Close the lower end of a hydraulic damper and hang it on its pivot. The damper sits in a prosthetic shin and rocks by 12° as the knee bends.

All heights are from the pivot axis. The pivot is a 12 mm pin in a fork whose faces are 27.8 mm apart; the fork's root lies 18 mm below. Two flanged bushes run on the pin: 14 mm outside, 9 mm long including a 1 mm flange, 20 mm across. The cylinder's mouth is at 14.5, threaded M26x1 up to 21. It must end up square to the pivot, and a 4 mm nut is available to lock it. Above sits a sprung plunger in air: its 19.7 mm skirt comes down to 9 at the lowest, and its 16.5 mm spring stands at the same height. That air must breathe.

The damper pushes with up to 7.96 kN. Damp surroundings; 5,000 a year.

The cap joins a thread to a crosswise pivot. It is turned from 7075 bar, then milled and bored across. Bare 7075 pits in the damp, so the cap is anodised and sealed, about 10 µm thick, before the bushes go in. Half of that layer grows outward: the cross bore is cut 0.01 mm over, to be 14 mm after it, and the thread's usual 6g allowance of 0.026 mm takes the 0.02 mm that its pitch diameter gains.

It screws into the cylinder until the pivot is square, and the nut locks it there. The M26x1 thread runs up to 21, so about 6 mm are engaged below its chamfer.

A 20 mm room, open at the top with its floor at 9, guides the plunger's skirt, stops it and seats the spring. The thinnest ring lies between this room and the thread's relief groove: 7,960 N / 157 mm² = 51 MPa.

Below, the cap is 30 mm across with two flats 25 mm apart. With both bush flanges that makes 27 mm, so 0.4 mm of play remains on each side in the fork. The bushes press into a 14 mm cross bore. Their flanges reach 10 mm above the axis, just where the thread begins, and the thread stands 0.5 mm proud of the flats. Flats that ended at the shoulder, at 8.5, would leave no gap: a flange 20.5 mm across, which the usual tolerance allows, would overlap the thread by 0.25 mm and not seat. So the flats run up to 10.5, through the thread's first 0.5 mm, and clear that flange by 0.25 mm. The bottom, 11 mm under the axis, stays clear of the fork's root. A 2.5 mm hole from the room's floor down through the cap lets the plunger breathe.

The part in build123d (millimetres):

```python
"""End cap."""

import math
from build123d import *

def sin(degrees):
    return math.sin(math.radians(degrees))


def tan(degrees):
    return math.tan(math.radians(degrees))


def relief(d, pitch=1):
    """Radius of the groove behind an outside thread."""
    return d / 2 - 0.75 * pitch


def stud(d, shoulder, tip, pitch=1, groove=1.5):
    """Corners of an outside thread, from its relief at the shoulder to its chamfered tip."""
    start = shoulder + math.copysign(groove, tip - shoulder)
    return [(relief(d, pitch), shoulder), (relief(d, pitch), start), (d / 2, start), (d / 2, tip, -0.6 * pitch)]


SIDES = (-1, 1)
LOWER_PIN_D = 12
YOKE_HALF = 12.5
BODY_R = 17
NECK_R = 16
CAP_NECK_R = 15
CAP_THREAD = 26
FLAT_TOP = 10.5  # the flats run on into the thread, clear of the widest bush flange
YOKE_BOTTOM, YOKE_TOP, END_CAP_TOP, AIR_ROOM_D, AIR_ROOM_Z = -11, 8.5, 21, 20, 9
END_CAP = [(0, YOKE_BOTTOM), (CAP_NECK_R, YOKE_BOTTOM, -3), (CAP_NECK_R, YOKE_TOP), *stud(CAP_THREAD, YOKE_TOP, END_CAP_TOP), (AIR_ROOM_D / 2, END_CAP_TOP, 0.4), (AIR_ROOM_D / 2, AIR_ROOM_Z),
           (0, AIR_ROOM_Z)]


def path(corners, closed=True):
    """The lines and arcs through a list of corners."""
    edges, ends = [], []
    for before, corner, after in zip(corners[-1:] + corners, corners, corners[1:] + corners[:1]):
        p, size = Vector(*corner[:2]), corner[2] if len(corner) > 2 else 0
        if not size:
            ends.append((p, p, None))
            continue
        a, b = (Vector(*before[:2]) - p).normalized(), (Vector(*after[:2]) - p).normalized()
        half = a.get_angle(b) / 2
        first, last = (p + way * (size / tan(half) if size > 0 else -size) for way in (a, b))
        ends.append((first, last, Edge.make_three_point_arc(first, p + (a + b).normalized() * (size / sin(half) - size), last) if size > 0 else Edge.make_line(first, last)))
    for k in range(1, len(corners) + closed):
        corner, start, (end, _, turn) = corners[k % len(corners)], ends[k - 1][1], ends[k % len(corners)]
        chord = end - start
        if len(corner) > 3:
            sag = math.copysign(abs(corner[3]) - math.sqrt(max(corner[3] ** 2 - chord.length**2 / 4, 0)), corner[3])
            edges.append(Edge.make_three_point_arc(start, (start + end) / 2 + Vector(-chord.Y, chord.X).normalized() * sag, end))
        elif chord.length > 1e-6:
            edges.append(Edge.make_line(start, end))
        edges += [turn] if turn else []
    return edges


def outline(corners):
    face = Face(Wire(path(corners)))
    return face if face.normal_at().Z > 0 else -face


def section(corners):
    return Plane.XZ * outline(corners)


def block(x0, x1, y0, y1, z0, z1):
    return Solid.make_box(abs(x1 - x0), abs(y1 - y0), abs(z1 - z0), Plane((min(x0, x1), min(y0, y1), min(z0, z1))))


def hole(at, along, d, depth, **more):
    """A drilled hole, its depth to the end of the full diameter; more: tap and tap_depth, ream or countersink."""
    return {"at": list(at), "along": list(Vector(along).normalized()), "d": d, "depth": depth, **more}


def drilled(holes):
    """What drills, reamers and taps take away."""
    cuts = []
    for h in holes:
        r, plane = h.get("ream", h["d"]) / 2, Plane(h["at"], z_dir=h["along"])
        cuts.append(plane * Solid.revolve(section([(0, 0), (r, 0), (r, h["depth"]), (0, h["depth"] + r / tan(59))]), 360, Axis.Z))
        if "countersink" in h:
            cuts.append(Solid.make_cone(h["countersink"] / 2, 0, h["countersink"] / 2, plane))
        if "tap" in h:
            cuts.append(Solid.make_cylinder(h["tap"] / 2, h["tap_depth"], plane))
    return cuts


def sideways(side, y, x=0, z=0):
    """A place on one side of the leg, with its z pointing outward."""
    return Pos(x, side * y, z) * Rot(-90 * side, 0, 0)


END_CAP_HOLES = [hole((0, 0, AIR_ROOM_Z), (0, 0, -1), 2.5, AIR_ROOM_Z - YOKE_BOTTOM + 1)]  # it lets the plunger breathe

with BuildPart() as cap:
    revolve(section(END_CAP), Axis.Z)
    for side in SIDES:
        add(block(-NECK_R, NECK_R, side * YOKE_HALF, side * BODY_R, YOKE_BOTTOM, FLAT_TOP), mode=Mode.SUBTRACT)
    with Locations(sideways(1, 0)):
        Cylinder(LOWER_PIN_D / 2 + 1, 2 * BODY_R, mode=Mode.SUBTRACT)  # its size after anodising
    add(drilled(END_CAP_HOLES), mode=Mode.SUBTRACT)

result = cap.part
```
